This housing is the cylinder, air manifold and mount of a pneumatic gripper, 3,000 a year, for air at up to 8 bar. Measured from the middle of its base (X across the width, Z up), it takes a 25 mm piston, 15.2 mm long with 14.8 mm of travel and its seal in the lowest 4.3 mm; above that a 27.9 mm end plug, 8 mm high, with its top at Z 59; and on Z 59 a guide head, 34.4 mm thick, recessed on both broad sides to 23.9 mm over 56.3 mm of width up to Z 75.2, with 5 mm dowels along Y at X ±22, Z 70, which pulls upward with 930 N. Each dowel also carries a lever at Y 0, 7 mm thick with a 10 mm hub, which the body must hold close to its place until the dowel goes in. It also needs M6 threads with 9 mm sleeve seats at X ±14.5, Z 17.5 in both broad faces and at X ±17 in the base, two G1/8 ports in one narrow side, each with a throttle pressed into its floor (shank 4.5 mm across and 3 mm long, collar 7 mm across and 1 mm high), and a T-slot for a switch (5 mm mouth, 6.5 mm inside) in each narrow side.

The switch slots are undercut and run the full height, so I saw the body from a 6061-T6 extrusion that already has them, 68.2 by 37 mm, and mill the rest. The chamber floor is at Z 21, which leaves 1.5 mm to the cross mounting holes.

Two tongues, 56 mm wide and 24 mm apart, fill the head's recesses and carry the dowels. The 930 N spreads over four pin seats of about 4 by 5 mm, 12 MPa. The gap is narrower than the plug, so a 29.4 mm scallop between the tongues lets it in.

The lower port reaches the chamber through its floor. The upper one goes by a riser and a cross drilling at Z 44, which enters above the piston seal. A relief 0.7 mm deep keeps the seal off the drilling's edge. The bore is honed, hard anodised and polished. The dowel holes are reamed together with the head, so that they line up.

The model, in build123d:

```python
"""Body. Origin: middle of the base."""

from math import radians, tan
from build123d import *

DRILL_POINT = 140
LEAD_IN = 0.3
SEAL_LEAD_IN, SEAL_LEAD_ANGLE = 0.5, 30
PIN_PRESS, BALL_PRESS, THROTTLE_PRESS = 0.01, 0.03, 0.03  # undersize of the holes; the m6 pins are 0.002 to 0.022 tight, and push out again for service
M6, M6_CORE = 6, 5
BODY_X, BODY_Y, BODY_Z, BODY_R, BASE_CHAMFER = 68.2, 37, 59, 0.6, 0.3
GROOVE_MOUTH, GROOVE_LIP, GROOVE_R = 5, 1.2, 0.4  # T-groove for proximity switches of slot type 8
GROOVE_WIDTH, GROOVE_DEPTH = 6.5, 5.2  # its inside, and its twin in the left face
SLEEVE_D, SLEEVE_DEPTH, SLEEVE_LEAD = 9, 2.1, 0.15  # seat for a 9 mm centring sleeve, H8; it stays free of the hard coat
MOUNT_PITCH, MOUNT_Z, MOUNT_THREAD = 29, 17.5, 13
BASE_PITCH, BASE_THREAD, BASE_DRILL = 34, 11, 13  # mounting holes in the base
PORT_D = 9.728
PORT_CORE = 8.8
PORT_MOUTH = 10
PORT_Y, OPEN_PORT_Z, CLOSE_PORT_Z = 9.3, 10, 26
PORT_THREAD, PORT_DRILL, THROTTLE_SEAT = 8, 10, 3.5  # a throttle is pressed into each port's flat floor
FEED_D, FEED_END_X = 4.2, 4.5  # behind the throttles: from the opening port to under the chamber, from the closing port to the riser
INLET_D, INLET_X, INLET_Y, INLET_END_Z = 7, 3.5, 7.5, 9  # up through the chamber floor
RISER_D, RISER_X, RISER_Y = 5.2, 17.5, 9  # up from behind the closing port's throttle
RISER_BALL, RISER_SEAT = 5.5, 3.9
CROSS_Z, CROSS_BALL = 44, 3  # drilling from the riser to the rod side, closed by a ball
CROSS_D, CROSS_END_X, CROSS_SEAT = 2.8, 7.4, 5
FLUTE_D, FLUTE_DEPTH, FLUTE_ANGLE = 16, 0.7, 45  # round-ended relief in the bore that keeps the seal off the cross drilling's edge
BORE_D, BORE_FLOOR = 25, 21
SEAT_D, SEAT_DEPTH, SCALLOP_D = 28, 8.15, 29.4  # seat of the chamber plug, deeper than the plug is high
TONGUE_X, TONGUE_GAP, TONGUE_TOP, TONGUE_CORNER, TONGUE_LEAD = 56, 24, 75, 2.5, 0.5
SADDLE_X, SADDLE_LIP, SADDLE_DROP = 7.6, 0.9, 0.25  # a lever lies in its saddle until its pin lifts it clear
THROTTLE_OD = 4.5
PIVOT_X = 22
PIVOT_Z = 70
PIN_D = 5
LEVER_T = 7
LEVER_HUB = 10
HEAD_Y = 34.4
RECESS_R = 3.2
SEAT_Z = BODY_Z - SEAT_DEPTH
FLUTE_OFFSET = BORE_D / 2 + FLUTE_DEPTH - FLUTE_D / 2
CRADLE_Z = PIVOT_Z - LEVER_HUB / 2 - SADDLE_DROP
SADDLE_TOP = CRADLE_Z + SADDLE_LIP
SEAL_LEAD_DEPTH = SEAL_LEAD_IN / tan(radians(SEAL_LEAD_ANGLE))
SIDES = (1, -1)
ON_FLOOR = (Align.CENTER, Align.CENTER, Align.MIN)


def point_length(d):
    """Height of a drill's cone."""
    return d / 2 / tan(radians(DRILL_POINT / 2))


def stepped_hole(*steps, pointed=False):
    """The room of a hole that runs down from z = 0, through its (diameter, depth) corners."""
    d, depth = steps[-1]
    with BuildPart() as room:
        with BuildSketch(Plane.XZ):
            with BuildLine():
                Polyline((0, 0), *[(a / 2, -b) for a, b in steps], (0, -depth - pointed * point_length(d)), close=True)
            make_face()
        revolve(axis=Axis.Z)
    return room.part


def mouth(d, lead=LEAD_IN, depth=0):
    """The two corners of a hole's lead-in."""
    return (d + 2 * lead, depth), (d, depth + lead)


def mounting_hole(thread, drilled, pointed=False):
    """M6 under the seat of a centring sleeve."""
    return stepped_hole(*mouth(SLEEVE_D, SLEEVE_LEAD), (SLEEVE_D, SLEEVE_DEPTH), *mouth(M6, depth=SLEEVE_DEPTH), (M6, thread),
                        (M6_CORE, thread), (M6_CORE, drilled), pointed=pointed)


def body_section():
    """The extrusion, with a sensor groove in each narrow face."""
    with BuildSketch() as section:
        RectangleRounded(BODY_X, BODY_Y, BODY_R)
        with PolarLocations(BODY_X / 2, 2):
            Rectangle(GROOVE_DEPTH, GROOVE_MOUTH, align=(Align.MAX, Align.CENTER), mode=Mode.SUBTRACT)
        with PolarLocations(BODY_X / 2 - GROOVE_LIP, 2):
            Rectangle(GROOVE_DEPTH - GROOVE_LIP, GROOVE_WIDTH, align=(Align.MAX, Align.CENTER), mode=Mode.SUBTRACT)
        corners = [v for v in section.vertices() if abs(v.Y) < GROOVE_WIDTH]
        fillet([v for v in corners if abs(v.X) > BODY_X / 2 - GROOVE_R or abs(v.X) < BODY_X / 2 - 2 * GROOVE_LIP], GROOVE_R)
    return section.sketch


def air_port(end_x):
    """G1/8 with the seat of a throttle in its floor."""
    seat, seat_end = THROTTLE_OD - THROTTLE_PRESS, PORT_DRILL + THROTTLE_SEAT
    return stepped_hole(*mouth(PORT_D, (PORT_MOUTH - PORT_D) / 2), (PORT_D, PORT_THREAD), (PORT_CORE, PORT_THREAD), (PORT_CORE, PORT_DRILL),
                        *mouth(seat, depth=PORT_DRILL), (seat, seat_end), (FEED_D, seat_end), (FEED_D, BODY_X / 2 - end_x), pointed=True)


section = body_section()
cylinder = stepped_hole((SEAT_D + 2 * SEAL_LEAD_IN, 0), (SEAT_D, SEAL_LEAD_DEPTH), (SEAT_D, SEAT_DEPTH),
                        (BORE_D + 2 * SEAL_LEAD_IN, SEAT_DEPTH), (BORE_D, SEAT_DEPTH + SEAL_LEAD_DEPTH), (BORE_D, BODY_Z - BORE_FLOOR))
opening_port, closing_port = air_port(FEED_END_X), air_port(RISER_X)
inlet = stepped_hole((INLET_D, 0), (INLET_D, BORE_FLOOR - INLET_END_Z), pointed=True)
riser = stepped_hole((RISER_BALL - BALL_PRESS, 0), (RISER_BALL - BALL_PRESS, RISER_SEAT), (RISER_D, RISER_SEAT), (RISER_D, BODY_Z - CLOSE_PORT_Z), pointed=True)
cross = stepped_hole((CROSS_BALL - BALL_PRESS, 0), (CROSS_BALL - BALL_PRESS, CROSS_SEAT), (CROSS_D, CROSS_SEAT), (CROSS_D, BODY_X / 2 - CROSS_END_X), pointed=True)
face_hole, base_hole = mounting_hole(MOUNT_THREAD, BODY_Y / 2), mounting_hole(BASE_THREAD, BASE_DRILL, pointed=True)
pin_hole = stepped_hole(*mouth(PIN_D - PIN_PRESS), (PIN_D - PIN_PRESS, HEAD_Y / 2))
with BuildPart() as body:
    # two tongues that fill the head's recesses, with lead-ins at their ends and between them
    with BuildSketch(Plane.XZ) as tongue:
        with Locations((0, BODY_Z)):
            Rectangle(TONGUE_X, TONGUE_TOP - BODY_Z, align=(Align.CENTER, Align.MIN))
        chamfer(tongue.vertices().group_by(Axis.Y)[-1], TONGUE_CORNER)
    extrude(amount=HEAD_Y / 2, both=True)
    with BuildSketch():
        with GridLocations(0, TONGUE_GAP + HEAD_Y, 1, 2):
            RectangleRounded(TONGUE_X, HEAD_Y, RECESS_R)
    extrude(amount=TONGUE_TOP, mode=Mode.INTERSECT)
    with BuildSketch(Plane.YZ):
        half = [(TONGUE_GAP / 2 - TONGUE_LEAD, TONGUE_TOP - 2 * TONGUE_LEAD), (TONGUE_GAP / 2 + TONGUE_LEAD, TONGUE_TOP)]
        Polygon(*half, *[(-y, z) for y, z in reversed(half)], align=None)
    extrude(amount=TONGUE_X / 2, both=True, mode=Mode.SUBTRACT)
    with Locations((0, 0, BODY_Z)):
        Cylinder(SCALLOP_D / 2, TONGUE_TOP - BODY_Z, align=ON_FLOOR, mode=Mode.SUBTRACT)
    # saddles for the levers' hubs
    with BuildSketch(Plane.XZ):
        with Locations(*[(side * PIVOT_X, BODY_Z) for side in SIDES]):
            Rectangle(SADDLE_X, SADDLE_TOP - BODY_Z, align=(Align.CENTER, Align.MIN))
        with Locations(*[(side * PIVOT_X, PIVOT_Z - SADDLE_DROP) for side in SIDES]):
            Circle(LEVER_HUB / 2, mode=Mode.SUBTRACT)
    extrude(amount=LEVER_T / 2, both=True)
    extrude(section, amount=BODY_Z)
    outer = lambda e: abs(e.center().Y) > BODY_Y / 2 - BODY_R or abs(e.center().X) > BODY_X / 2 - GROOVE_R
    chamfer(body.faces().sort_by(Axis.Z)[0].edges().filter_by(outer), BASE_CHAMFER)
    # cylinder and air ways
    with Locations((0, 0, BODY_Z)):
        add(cylinder, mode=Mode.SUBTRACT)
    with Locations((0, 0, CROSS_Z)):
        with PolarLocations(FLUTE_OFFSET, 1, FLUTE_ANGLE):
            Cylinder(FLUTE_D / 2, SEAT_Z - CROSS_Z, align=ON_FLOOR, mode=Mode.SUBTRACT)
            Sphere(FLUTE_D / 2, arc_size2=0, align=None, mode=Mode.SUBTRACT)
    with Locations((RISER_X, RISER_Y, BODY_Z)):
        add(riser, mode=Mode.SUBTRACT)
    with Locations((INLET_X, INLET_Y, BORE_FLOOR)):
        add(inlet, mode=Mode.SUBTRACT)
    with Locations(Plane.YZ.offset(BODY_X / 2)):
        with Locations((PORT_Y, OPEN_PORT_Z)):
            add(opening_port, mode=Mode.SUBTRACT)
        with Locations((PORT_Y, CLOSE_PORT_Z)):
            add(closing_port, mode=Mode.SUBTRACT)
        with Locations((PORT_Y, CROSS_Z)):
            add(cross, mode=Mode.SUBTRACT)
    # mounting holes and pin holes, alike from front and back
    for side in SIDES:
        with Locations(Plane((0, side * BODY_Y / 2, MOUNT_Z), (1, 0, 0), (0, side, 0))):
            with GridLocations(MOUNT_PITCH, 0, 2, 1):
                add(face_hole, mode=Mode.SUBTRACT)
        with Locations(Plane((0, side * HEAD_Y / 2, PIVOT_Z), (1, 0, 0), (0, side, 0))):
            with GridLocations(2 * PIVOT_X, 0, 2, 1):
                add(pin_hole, mode=Mode.SUBTRACT)
    with Locations(Plane((0, 0, 0), (1, 0, 0), (0, 0, -1))):
        with GridLocations(BASE_PITCH, 0, 2, 1):
            add(base_hole, mode=Mode.SUBTRACT)

result = body.part
```
